An 18 mm bar carries a cutting head and must slide along a pipe carriage, be wound by a knob and be locked by hand. From the bar's axis, with x = 0 at the knob: the carriage's deck lies 18 mm below, with M5 threads at x = 19 and 32, y = ±15, and its edge runs at y = −12 for x below 13. The knob's pinion, 12.2 mm across on an 8 mm shaft, meets the bar's front underside. Its axis passes 13.7 mm from the bar's and rises forward at 45 degrees, in a bush of 14 mm outside diameter. A key 8 wide and 24 long, held by M4 screws at x = 9 and 20, stands 2 mm above the bar. The head twists the bar with 10 N m and, under the pipe, where its weight adds to the jet's push, bends it with about 16 N m. Wet grit gets everywhere; 40 a year.

A sleeve, a foot and a slanted boss meet here at odd angles. Casting gives that shape directly, so I sand-cast A356 on end and machine only the fits. The bar's bore comes first and serves as the datum for the sole and the knob's bore.

The sleeve runs from x = −12 to 50. Under the pipe the head pulls the bar away from the deck, against the upper half of the bore, and there the jaw's cross cut ends the firm guidance at x = 37.5. The 49.5 mm that remain are enough: the bore bears under 5 MPa. The wall is 6 mm at the knob, 4.7 mm at the jaw's end, 3 mm over the keyway and only 1 mm where the recesses for the screw heads pass the bore. A foot 42 mm wide takes the four screws, and a lip hooks over the deck's edge and squares the holder. The 22 mm boss holds the bush over a 13 mm room for the pinion.

The keyway on top lets the key carry the twist while the bar slides. For locking, two 1.5 mm saw cuts free the last 11 mm of the sleeve as a jaw. An M6 wing screw through a raised lug draws it shut. I estimate 12.5 N m of grip, to be tested.

The model, in build123d:

```python
"""Bar holder."""

import functools
from build123d import *

EDGE = 0.5  # lead-in chamfers
DRAFT = 1.5
STOCK = 2  # left on the castings for machining
CLEAR = {4: 4.5, 5: 5.5, 6: 6.6, 8: 9, 10: 11}
DECK = 24
HOLDER_PAD = (34, 70)  # the deck's edge under the holder: from x, at -y; this, DECK, BAR_Y and BAR_Z count from the carriage's middle and its wheel axles, all else from the bar's axis
BAR_D = 18
BAR_Y = -58
BAR_Z = 42
HOLDER_ENDS = (-12, 50)
HOLDER_R = 15
HOLDER_FOOT = (21, 8)
HOLDER_LIP = (8, 8)
HOLDER_SCREWS = [(x, y) for x in (19, 32) for y in (-15, 15)]
HOLDER_SCALLOP = 10
HOLDER_BOSS = (22, -6, 16)
KNOB_TILT = 45
GUIDE_X, GUIDE_SEAT = (9, 20), 14
JAW_X, JAW_LUG, JAW_SAW, CLAMP_GAP = 39, ((4, 21.5), (-12, 13)), (50, 52, 30), 1.5  # the holder's end is a slit clamp; its lug stands up and back
JAW_SCREW = (6, 20)
JAW_OFFSET = 14
JAW_SEAT = (13.5, 10)
GUIDE_KEY = (8, 5, 24, 3, 2)
RACK_MODULE = 0.7
RACK_TEETH = 15
RACK_SHIFT = 0.2
RACK_LINE = BAR_D / 2 - RACK_MODULE
KNOB_OFFSET = RACK_LINE + RACK_MODULE * (RACK_TEETH / 2 + RACK_SHIFT)
KNOB_ROOM = 13
KNOB_ROOM_DEPTH = 35
KNOB_BUSH = (14, 7, 20, 2)


def half_section(outside, inside=None):
    """Half the section of a turned piece, to be revolved about z."""
    inside = inside or [(0, outside[0][1]), (0, outside[-1][1])]
    with BuildSketch(Plane.XZ, mode=Mode.PRIVATE) as section:
        Polygon(*[(d / 2, z) for d, z in outside + inside[::-1]], align=None)
    return section.sketch


def sink(place, d, depth, above=0.0):
    """Cuts a round hole down from a plane, starting a little above it if asked."""
    with Locations(place):
        with Locations((0, 0, above)):
            Cylinder(d / 2, depth + above, align=(Align.CENTER, Align.CENTER, Align.MAX), mode=Mode.SUBTRACT)


def seat(place, d, depth):
    """Cuts a fitting bore with its lead-in."""
    sink(place, d, depth)
    with Locations(place):
        Cone(d / 2 - EDGE, d / 2 + EDGE, 2 * EDGE, align=(Align.CENTER, Align.CENTER, Align.MAX), mode=Mode.SUBTRACT)


def facing(origin, normal):
    return Plane(origin, z_dir=normal)


KNOB_WAY = Vector(0, -1, 0).rotate(Axis.X, -KNOB_TILT)
RACK_WAY = KNOB_WAY.rotate(Axis.X, 90)
KNOB_PLANE = Plane(RACK_WAY * KNOB_OFFSET, x_dir=-RACK_WAY, z_dir=KNOB_WAY)
HOLDER_SOLE = DECK - BAR_Z
LIP_Y = -HOLDER_PAD[1] - BAR_Y
JAW_PLANE = Plane(Vector((JAW_X + HOLDER_ENDS[1]) / 2, 0, 0) - RACK_WAY * JAW_OFFSET, x_dir=(1, 0, 0), z_dir=KNOB_WAY)
JAW_SAW_AT = Vector(JAW_SAW[1], 0, 0) - RACK_WAY * JAW_SAW[2]
JAW_SLIT_X = JAW_X - CLAMP_GAP / 2


@functools.cache
def holder_casting():
    """A sleeve on a foot, with a slanted boss for the knob, a rib for the clamp's lug, and a lip that hooks over the deck's edge."""
    with BuildPart() as casting:
        with BuildSketch(Plane.YZ, mode=Mode.PRIVATE) as end:
            with Locations((0, HOLDER_SOLE - STOCK - 1)):
                Rectangle(2 * HOLDER_FOOT[0], HOLDER_FOOT[1] + STOCK + 1, align=(Align.CENTER, Align.MIN))
            Rectangle(2 * HOLDER_R, -HOLDER_SOLE, align=(Align.CENTER, Align.MAX))
            Circle(HOLDER_R)
        for length in HOLDER_ENDS:
            extrude(end.sketch, amount=length, taper=DRAFT)
        with BuildSketch(Plane.YZ, mode=Mode.PRIVATE) as lip:
            with Locations((-HOLDER_FOOT[0], HOLDER_SOLE - HOLDER_LIP[1])):
                Rectangle(HOLDER_FOOT[0] + LIP_Y + STOCK, HOLDER_LIP[1] + 2, align=(Align.MIN, Align.MIN))
        for length in (HOLDER_ENDS[0], HOLDER_LIP[0]):
            extrude(lip.sketch, amount=length, taper=DRAFT)
        with BuildSketch(Plane.YZ, mode=Mode.PRIVATE) as rib:
            with Locations(Rot(0, 0, KNOB_TILT) * Pos(*[low for low, _ in JAW_LUG])):
                Rectangle(*[high - low for low, high in JAW_LUG], align=(Align.MIN, Align.MIN))
        extrude(rib.sketch, amount=HOLDER_ENDS[1], taper=DRAFT)
        d, low, high = HOLDER_BOSS
        boss = half_section([(d, low), (d, high + STOCK - 0.5)], [(0, low - 1), (0, high + STOCK + 0.5)])
        revolve(KNOB_PLANE.location * boss, Axis(KNOB_PLANE.origin, KNOB_WAY))
    return casting.part


with BuildPart() as holder:
    add(holder_casting())
    with Locations((0, LIP_Y, HOLDER_SOLE)):
        Box(200, 100, 20, align=(Align.CENTER, Align.MIN, Align.MAX), mode=Mode.SUBTRACT)
    with Locations((HOLDER_LIP[0], 0, HOLDER_SOLE)):
        Box(100, 100, 20, align=(Align.MIN, Align.CENTER, Align.MAX), mode=Mode.SUBTRACT)
    seat(facing((HOLDER_ENDS[1], 0, 0), (1, 0, 0)), BAR_D, 100)
    top = KNOB_PLANE.offset(HOLDER_BOSS[2])
    sink(top, HOLDER_BOSS[0] + 2, 0, above=10)
    seat(top, KNOB_BUSH[0], HOLDER_BOSS[2] - KNOB_BUSH[1] + 1)
    sink(top, KNOB_ROOM, KNOB_ROOM_DEPTH)
    for x, y in HOLDER_SCREWS:
        spot = facing((x, y, HOLDER_SOLE + HOLDER_FOOT[1] - 1), (0, 0, 1))
        sink(spot, HOLDER_SCALLOP, 0, above=30)
        sink(spot, CLEAR[5], 20)
    with Locations((JAW_SLIT_X, 0, GUIDE_SEAT)):
        Box(100, 100, 20, align=(Align.MAX, Align.CENTER, Align.MIN), mode=Mode.SUBTRACT)
    for x in GUIDE_X:
        sink(facing((x, 0, GUIDE_SEAT), (0, 0, 1)), CLEAR[4], GUIDE_SEAT)
    with Locations((JAW_SLIT_X, 0, 0)):  # the keyway runs out into the cross slit
        Box(100, GUIDE_KEY[0], BAR_D / 2 + GUIDE_KEY[4], align=(Align.MAX, Align.CENTER, Align.MIN), mode=Mode.SUBTRACT)
        Box(CLAMP_GAP, 100, 50, align=(Align.CENTER, Align.CENTER, Align.MIN), mode=Mode.SUBTRACT)
    sink(facing(JAW_SAW_AT, KNOB_WAY), JAW_SAW[0], CLAMP_GAP / 2, above=CLAMP_GAP / 2)
    sink(JAW_PLANE.offset(JAW_SEAT[1]), JAW_SEAT[0], 0, above=10)
    sink(JAW_PLANE, CLEAR[JAW_SCREW[0]], 0, above=JAW_SEAT[1])
    sink(JAW_PLANE, JAW_SCREW[0], -JAW_LUG[1][0])

result = holder.part
```
